A 15 kg portable machine is lifted by one hand from a point above its arm's pivot. Heights count from the top of the pivot's cap.

- The cap is tapped M16 on the pivot axis, 16 mm deep and open below. A bolt head lies 17.6 mm down and must not be touched.
- The grip's direction is set at assembly and must then stay.
- The grip turns with the arm through half a turn. It passes over a control box that starts 55 mm from the axis and whose switches reach 61 mm up. A gloved hand must fit between.
- Hoses and a cable rise 130 mm from the axis; stay inside them.
- Lifting load: 300 N upward, 60 mm from the axis.
- Used outdoors, with gloves. 400 a year.

One bent rod does the whole job: thread, post and grip. I use 16 mm mild steel, so the M16 thread is cut on the full rod, which is then painted black.

The thread is 35 mm long. That covers the cap's 16 mm and a 14.8 mm lock nut, which fixes the grip's direction. Screwed in 16 mm, the foot stays 1.6 mm above the bolt head.

The grip's centreline stands 171 mm above the cap, leaving 102 mm for a hand over the switches. It reaches 120 mm from the axis. After the 24 mm bend, 96 mm of it is straight.

The load bends the post with 300 × 0.06 = 18 N m. A 4 mm cross hole, 52 mm from the foot, is the weakest section: 18,000/231 = 78 MPa nominal. Even doubled at the hole's edge, that stays below the 235 MPa yield.

The model, in CadQuery:

```python
"""Handle.

The origin is the rod's foot, 16 mm below the top of the cap. Values named _Z count from the plate under the machine; the cap's top is at 202 there.
"""

import cadquery as cq

BOSS_Z = (113, 197)
CAP_HUB_L = 11
HANDLE_D = 16
HANDLE_Z = 373
HANDLE_BEND = 24
HANDLE_GRIP = 120
HANDLE_HOLE_D, HANDLE_HOLE_Z = 4, 238
HANDLE_FOOT_Z = BOSS_Z[1] - CAP_HUB_L

height = HANDLE_Z - HANDLE_FOOT_Z
path = (
    cq.Workplane("XZ")
    .moveTo(0, 0)
    .lineTo(0, height - HANDLE_BEND)
    .tangentArcPoint((HANDLE_BEND, HANDLE_BEND), relative=True)
    .lineTo(HANDLE_GRIP, height)
)
handle = cq.Workplane("XY").circle(HANDLE_D / 2).sweep(path)
handle = handle.faces("%PLANE").edges().chamfer(1)
hole = (
    cq.Workplane("YZ", origin=(0, 0, HANDLE_HOLE_Z - HANDLE_FOOT_Z))
    .circle(HANDLE_HOLE_D / 2)
    .extrude(HANDLE_D / 2 + 1, both=True)
)

result = handle.cut(hole)
```
